Six hundred a year are needed of a cap that presses a 7/8 inch (22.225 mm) shaft into a half-round saddle. The saddle's flat face is 44 mm wide and lies on the shaft's axis; it has two M5 threads, 17.25 mm either side of that axis and 15 mm deep. A second cap sits 35 mm further along the shaft. Each of the two must keep the shaft from sliding under half of a 1,070 N peak, and a fitter opens them when the shaft is changed. The pair travels through a notch 49 mm wide, in dry clean air.

Holding 535 N by friction at 0.15 on both sides of the shaft takes 535 / 0.3 = 1.8 kN, or 0.9 kN a screw. I plan on 3 kN a screw, more than three times that.

The cap must press on the shaft before it meets the saddle. Its 22.25 mm seat is therefore bored about an axis 0.6 mm outside the split face, which leaves a 0.6 mm gap when the shaft is in.

It is milled from 6061-T6 and anodised, 44 × 25 × 22 mm. The 25 mm length leaves 10 mm to the next cap. Over the shaft 11.5 mm of metal remains; with 3 kN at 17.25 mm the bending stress there is at most 52,000 / 551 = 94 MPa. The 5.5 mm screw holes are plain, so the heads stand on top within easy reach of a key.

CAD program (build123d, mm):

```python
"""Clamp cap."""

from build123d import *

CLEAR = {2: 2.4, 3: 3.4, 4: 4.5, 5: 5.5, 6: 6.6}
LEAD_IN = 0.3
BORE_EDGE = 0.5
CLAMP_W, CLAMP_SCREW_X = 44, 17.25
SHAFT_D = 22.25
CAP_H = 25
CAP_T = 22
CAP_R = 2
CAP_EDGE = 0.8
CAP_NIP = 0.6
DOWN = (Align.CENTER, Align.CENTER, Align.MAX)
FACE_REAR = Rot(-90, 0, 0)


def seat(d, depth, lead=LEAD_IN):
    """A bore with a lead-in chamfer."""
    Cylinder(d / 2, depth, align=DOWN, mode=Mode.SUBTRACT)
    Cone(d / 2, d / 2 + lead, lead, align=DOWN, mode=Mode.SUBTRACT)


def outer_rim(part, end):
    """The outline of the lowest (0) or highest (-1) face."""
    return part.faces().sort_by(Axis.Z)[end].outer_wire().edges()


with BuildPart() as cap:
    with BuildSketch():
        RectangleRounded(CLAMP_W, CAP_H, CAP_R)
    extrude(amount=CAP_T)
    chamfer(outer_rim(cap, -1), CAP_EDGE)
    with Locations(Pos(0, CAP_H / 2, -CAP_NIP) * FACE_REAR):
        seat(SHAFT_D, CAP_H, BORE_EDGE)
    with GridLocations(2 * CLAMP_SCREW_X, 0, 2, 1):
        Hole(CLEAR[5] / 2)

result = cap.part
```
